- Name plate on top of a field instrument's lid, in plain view of the user.
- It lies on painted plastic. Datum: the edge where the lid's level top would meet its front slope if the bend were sharp.
- The top is flat for 35.2 mm behind that edge. The slope falls 27° and ends 11 mm from the edge, with its last 0.5 mm rounded off. The bend between them has an outside radius of 12 mm.
- Flat width: 40.8 mm.
- The lid is wiped, rained on and brushed by sleeves and straps, at −10 to 50 °C. No edge may catch or cut.
- 20,000 a year.

The plate has to follow a bent surface and keep its looks under wiping. Aluminium 5052-H32, 0.8 mm thick, bends easily and takes a bright anodised finish.

It is blanked flat, then bent once through 27° on an inside radius of 12 mm. That matches the lid, so the adhesive layer stays even through the bend.

Width is 40 mm, 0.4 mm inside the flat at each side. At the rear it stops 34.5 mm behind the datum edge, before the lid rounds off. At the front it runs 6 mm past the bend, which gives the lip a flat of its own to bond to and leaves about 2 mm of slope free.

The four corners have 2.5 mm radii. Tumbling breaks the edges before anodising, so the coating covers them too.

CAD program (CadQuery, mm):

```python
"""Badge. The datum edge runs along x at y = 13, z = 118.4; the lid's slope falls towards -y."""

from math import cos, radians, sin, tan
import cadquery as cq

SIDE = "YZ"                                               # sketch in y, z; depth is x
HUMP_TOP = 118.4
BROW_Y = 13
BROW_ANGLE = 27
BROW_R = 12
BADGE_HALF, BADGE_REAR, BADGE_T, BADGE_LIP, BADGE_CORNER = 20, 47.5, 0.8, 6, 2.5


def polar(centre, r, angle):
    return centre[0] + r * cos(radians(angle)), centre[1] + r * sin(radians(angle))


bend = BROW_R * tan(radians(BROW_ANGLE / 2))
lip = polar((BROW_Y, HUMP_TOP), BADGE_LIP + bend, 180 + BROW_ANGLE)
centre = (BROW_Y + bend, HUMP_TOP - BROW_R)
outer_r = BROW_R + BADGE_T

badge = (
    cq.Workplane(SIDE)
    .moveTo(*lip)
    .lineTo(*polar(centre, BROW_R, 90 + BROW_ANGLE))
    .threePointArc(polar(centre, BROW_R, 90 + BROW_ANGLE / 2), polar(centre, BROW_R, 90))
    .lineTo(BADGE_REAR, HUMP_TOP)
    .lineTo(BADGE_REAR, HUMP_TOP + BADGE_T)
    .lineTo(*polar(centre, outer_r, 90))
    .threePointArc(polar(centre, outer_r, 90 + BROW_ANGLE / 2), polar(centre, outer_r, 90 + BROW_ANGLE))
    .lineTo(*polar(lip, BADGE_T, 90 + BROW_ANGLE))
    .close()
    .extrude(BADGE_HALF, both=True)
)

result = badge.edges().filter(lambda e: abs(e.Length() - BADGE_T) < 0.01).fillet(BADGE_CORNER)
```
